Please design the arm that joins a gripper's hub to its fingertip. Origin: hub axis on the hub's face, z toward the robot, arm along +x.

The 34 mm hub has M3 threads at x = ±7.5 mm and a slot 1.7 mm deep, rounded about those threads, 7.5 mm wide at +x and 6 mm at −x. The tip's seat is at x = 60, z = −27, facing away from the robot. The tip is 15 mm across and 29 mm long, with a 7 mm recess 1.8 mm deep and an M3 thread behind it.

Three such arms sit on hubs 62.4 mm apart, in a triangle, and swing together by 166° from straight outward. On the way each tip passes in front of the next hub, so the arms must clear one another.

A grip puts 100 N sideways on the tip, anywhere along its length. One finger meeting an obstacle could see 300 N. Parts may be oily. Quantity: 1,500 a year.

Because each tip crosses the next arm's root, the root is kept flat, 12 × 6.5 mm, and the arm then bends forward at 28°. The bend starts 22 mm from the hub's axis on the back and 27 mm on the front, beyond the hub's disc.

At the root, 100 N along the arm at the tip's end gives about 100 × 52.8 / 84.5 = 62 MPa in the solid section. The cranked part is thinned to a 3.4 mm plate with a 6 mm wide rib on its back. The corner where it meets the tip's eye is the weak place: I estimate 180 MPa there, to be tested, so it has a 4 mm blend and the screw's counterbore is only 6 mm. A 300 N obstacle could bend the arm for good.

A tapered tongue, 1.5 mm high, fills the hub's slot, carries the torque and fits one way round. A 7 mm pilot centres the tip.

It is milled from 7075-T6 bar in two set-ups, for strength at low mass, and hard anodised against wear.

The part in build123d (millimetres):

```python
"""Arm. Origin on the hub's axis and face."""

from math import acos, cos, degrees, radians, sin, tan
from build123d import *

FINGER_REACH = 60
CLEAR = {2.5: 2.9, 3: 3.4, 4: 4.5, 6: 6.6}
SINK_D = 6
SHOWN_SINK_D = 6.5
SPIGOT_PLAY = 0.04
TENON_W = 7.5
TENON_TAIL_W = 6
TENON_H = 1.5
ARM_W, ARM_T, ARM_CHAMFER, ARM_SCREW_PITCH, ARM_SINK_DEPTH = 12, 6.5, 0.8, 15, 3.5
CRANK_ANGLE, CRANK_FRONT_X, CRANK_BACK_X = 28, 27, 22
RIB_W, RIB_FROM_X, RIB_TO_X, RIB_FOOT_X = 6, 28, 55, 57.5
NECK_DROP, EYE_H, EYE_CHAMFER, EYE_FILL_H, NECK_BLEND_R = 27, 6, 1.5, 6.2, 4
TIP_THREAD, EYE_SINK_D, EYE_FLOOR, NECK_PILOT_D, NECK_PILOT_H = 3, SINK_D, 24, 7, 1.5  # a small counterbore leaves the crank its hold on the eye


def polar(r, angle):
    return r * cos(radians(angle)), r * sin(radians(angle))


ARM_SCREWS = [(-ARM_SCREW_PITCH / 2, 0), (ARM_SCREW_PITCH / 2, 0)]
HANGING = (Align.CENTER, Align.CENTER, Align.MAX)


def section(points):
    """Half section (radius, height) for a revolve about z."""
    with BuildSketch(Plane.XZ) as half:
        Polygon(*points, align=None)
    return half.sketch


def facing_down(z, points):
    """Places on a face that looks toward -z."""
    return [Pos(x, y, z) * Rot(180, 0, 0) for x, y in points]


def tenon_outline(play=0):
    """Tapers toward the arm's tail, so that the arm seats one way round only."""
    (tail_x, _), (nose_x, _) = ARM_SCREWS
    tail_r, nose_r = (TENON_TAIL_W - play) / 2, (TENON_W - play) / 2
    flank = degrees(acos((tail_r - nose_r) / ARM_SCREW_PITCH))
    (tx, ty), (nx, ny) = polar(tail_r, flank), polar(nose_r, flank)
    with BuildSketch() as tenon:
        with BuildLine():
            nose = ThreePointArc((nose_x + nx, -ny), (nose_x + nose_r, 0), (nose_x + nx, ny))
            tail = ThreePointArc((tail_x + tx, ty), (tail_x - tail_r, 0), (tail_x + tx, -ty))
            Line(nose @ 1, tail @ 0)
            Line(tail @ 1, nose @ 0)
        make_face()
    return tenon.sketch


def crank(x, bend_x):
    """How far a cranked face has dropped at x."""
    return (x - bend_x) * tan(radians(CRANK_ANGLE))


def arm_plan():
    with BuildSketch() as plan:
        with Locations(((FINGER_REACH - ARM_SCREW_PITCH / 2) / 2, 0)):
            SlotCenterToCenter(FINGER_REACH + ARM_SCREW_PITCH / 2, ARM_W)
    return plan.sketch


def arm_body():
    """The crank lifts the arm over its neighbour's root as the fingers close, and ends in a round eye."""
    tail, r, eye_top = -ARM_SCREW_PITCH / 2 - ARM_W, ARM_W / 2, EYE_H - NECK_DROP
    with BuildPart() as arm:
        with BuildSketch(Plane.XZ):
            Polygon((tail, 0), (tail, -ARM_T), (CRANK_FRONT_X, -ARM_T), (FINGER_REACH, -ARM_T - crank(FINGER_REACH, CRANK_FRONT_X)), (FINGER_REACH, eye_top - EYE_CHAMFER),
                    (RIB_FOOT_X, -crank(RIB_FOOT_X, CRANK_BACK_X)), (CRANK_BACK_X, 0), align=None)
        extrude(amount=ARM_W, both=True)
        extrude(arm_plan(), -2 * NECK_DROP, mode=Mode.INTERSECT)
        front = arm.faces().filter_by(lambda f: f.normal_at().Z < -0.5).edges()
        chamfer(front.filter_by(lambda e: not (e.geom_type == GeomType.LINE and abs(e.center().Y) < 1)), ARM_CHAMFER)
        with BuildSketch(Plane.XZ):
            Polygon((CRANK_BACK_X, 0), (RIB_FOOT_X, -crank(RIB_FOOT_X, CRANK_BACK_X)), (RIB_TO_X, -crank(RIB_TO_X, RIB_FROM_X)), (RIB_FROM_X, 0), align=None)
        extrude(amount=RIB_W / 2, both=True)
        eye = revolve(section([(0, -NECK_DROP), (r, -NECK_DROP), (r, eye_top - EYE_CHAMFER), (r - EYE_CHAMFER, eye_top), (0, eye_top)]), mode=Mode.PRIVATE)
        with Locations((FINGER_REACH, 0)):
            add(eye)
        with BuildSketch(Plane.XY.offset(-NECK_DROP)):  # the eye's inner half runs straight up into the crank
            with Locations((FINGER_REACH, 0)):
                Circle(r)
            split(bisect_by=Plane.YZ.offset(FINGER_REACH - EYE_CHAMFER), keep=Keep.BOTTOM)
        extrude(amount=EYE_FILL_H)
        fillet(arm.edges().filter_by(GeomType.ELLIPSE).sort_by(Axis.X)[0], NECK_BLEND_R)  # every grip pulls on this corner
    return arm.part


with BuildPart() as arm:
    add(arm_body())
    with Locations((FINGER_REACH, 0, -NECK_DROP)):  # centres the tip
        Cylinder((NECK_PILOT_D - SPIGOT_PLAY) / 2, NECK_PILOT_H, align=HANGING)
    extrude(tenon_outline(SPIGOT_PLAY), TENON_H)  # carries the torque
    with Locations(*facing_down(-ARM_T, ARM_SCREWS)):
        CounterBoreHole(CLEAR[3] / 2, SHOWN_SINK_D / 2, ARM_SINK_DEPTH, ARM_T + TENON_H)
    with Locations((FINGER_REACH, 0)):
        CounterBoreHole(CLEAR[TIP_THREAD] / 2, EYE_SINK_D / 2, EYE_FLOOR, NECK_DROP + NECK_PILOT_H)

result = arm.part
```
